At the back of the robot's upper arm the cables turn from an upright channel into a hollow shaft. Weld spatter can land on that bend, so it needs a removable cover.

Measure from the shaft's axis, on the flat rear face of the gear housing. The channel is 84 mm wide and runs from 40 mm above the axis down to the housing's lower edge, about 135 mm below it. Beside the channel the flat face itself ends on a slant, about 70 to 85 mm below the axis. M6 threads wait at 51 mm either side, 26 mm above and 54 mm below. The shaft's mouth lies 35 mm behind the face, and the cables use all of that depth to bend. They come in at the bottom of the channel, so keep its lowest 30 mm open. Nothing has to be sealed, and the only load is a stray knock. It comes off at each cable inspection. Quantity: 600 a year.

Nothing may intrude on the cables' bend, and the housing's face is already flat, so a flat plate is enough. It is 3 mm 5052 aluminium, laser cut and painted, with no bends and no tooling.

It measures 122 by 144 mm. That laps the channel by 19 mm on each side, which gives the screws solid metal, and by 6 mm at the top. The lower edge ends 98 mm below the axis. The bend is covered, while about 37 mm of the channel stays open for the cables.

Four 6.6 mm holes match the M6 threads with a little play. The corners are rounded at 12 mm, so there is no sharp point to catch a sleeve or a hand. Four screws free it for inspection, and the cables can stay where they are.

The model, in build123d:

```python
"""Notch cover. It lies on the housing at z = 0; x runs across and y up, with the shaft's axis at y = 200."""

from collections import namedtuple
from build123d import *

X, Y, Z, O = Vector(1, 0, 0), Vector(0, 1, 0), Vector(0, 0, 1), Vector(0, 0, 0)
Holes = namedtuple("Holes", "points out d depth tapped", defaults=[False])


def facing(at, out, across=None):
    """The place whose z points along out, and whose x along across."""
    out = Vector(out).normalized()
    return Plane(at, across or (Y if abs(out.X) > 0.999 else X if abs(out.X) < 0.001 else Z.cross(out)), out).location


def rectangle(width, height, radius, u=0, v=0):
    return [(u + a * width / 2, v + b * height / 2, radius) for a, b in ((-1, -1), (1, -1), (1, 1), (-1, 1))]


PITCH = {3: 0.5, 4: 0.7, 5: 0.8, 6: 1, 8: 1.25, 10: 1.5, 12: 1.75, 14: 1.5, 16: 2, 20: 1.5, 32: 1.5}  # M14, M20 and M32 are fine threads
CLEAR = {3: 3.4, 4: 4.5, 5: 5.5, 6: 6.6, 8: 9, 10: 11, 12: 13.5, 16: 17.5}
COVER_BACK = 288
NOTCH_COVER, NOTCH_SCREWS = rectangle(122, 144, 12, 0, 174), [Vector(COVER_BACK, y, z) for y in (-51, 51) for z in (146, 226)]
NOTCH_COVER_HOLES = [(p.Y, p.Z, CLEAR[6]) for p in NOTCH_SCREWS]
SHEET = 3


def outline(corners, inset=0):
    """A face from corners (u, v) or (u, v, radius)."""
    turning = sum(a[0] * b[1] - a[1] * b[0] for a, b in zip(corners, [*corners[1:], corners[0]]))
    with BuildSketch() as sketch:
        Polygon(*[c[:2] for c in corners][::1 if turning > 0 else -1], align=None)
        for u, v, radius in (c for c in corners if len(c) == 3):
            fillet(sketch.vertices().sort_by_distance((u, v, 0))[0], radius)
        if inset:
            offset(amount=-inset)
    return sketch.face()


def spin(profile, at=O, axis=Z, mode=Mode.ADD):
    """Revolves a profile of (radius, height) about an axis."""
    revolve(facing(at, axis) * (Plane.XZ * outline(profile)), Axis(at, axis), mode=mode)


def turned(profile):
    with BuildPart() as part:
        spin(profile)
    return part.part


def drilled_depth(holes):
    return holes.depth + 3 * PITCH[holes.d] if holes.tapped else holes.depth


def drill_size(holes):
    return round(holes.d - PITCH[holes.d] + 0.01, 1) if holes.tapped else holes.d


def drill(groups):
    bits = []
    for holes in groups:
        r, deep = drill_size(holes) / 2, drilled_depth(holes)
        thread = [(holes.d / 2, -holes.depth), (r, -holes.depth)] if holes.tapped else []
        bit = turned([(0, 0.5), (holes.d / 2, 0.5), *thread, (r, -deep), (0, -deep - 0.6 * r)])
        bits += [facing(p, holes.out) * bit for p in holes.points]
    if bits:
        add(bits, mode=Mode.SUBTRACT, clean=False)


corners = NOTCH_COVER
holes = NOTCH_COVER_HOLES
thickness = SHEET

with BuildPart() as part:
    extrude(outline(corners), thickness)
    drill([Holes([Vector(u, v, thickness)], Z, d, thickness) for u, v, d in holes])

result = part.part
```
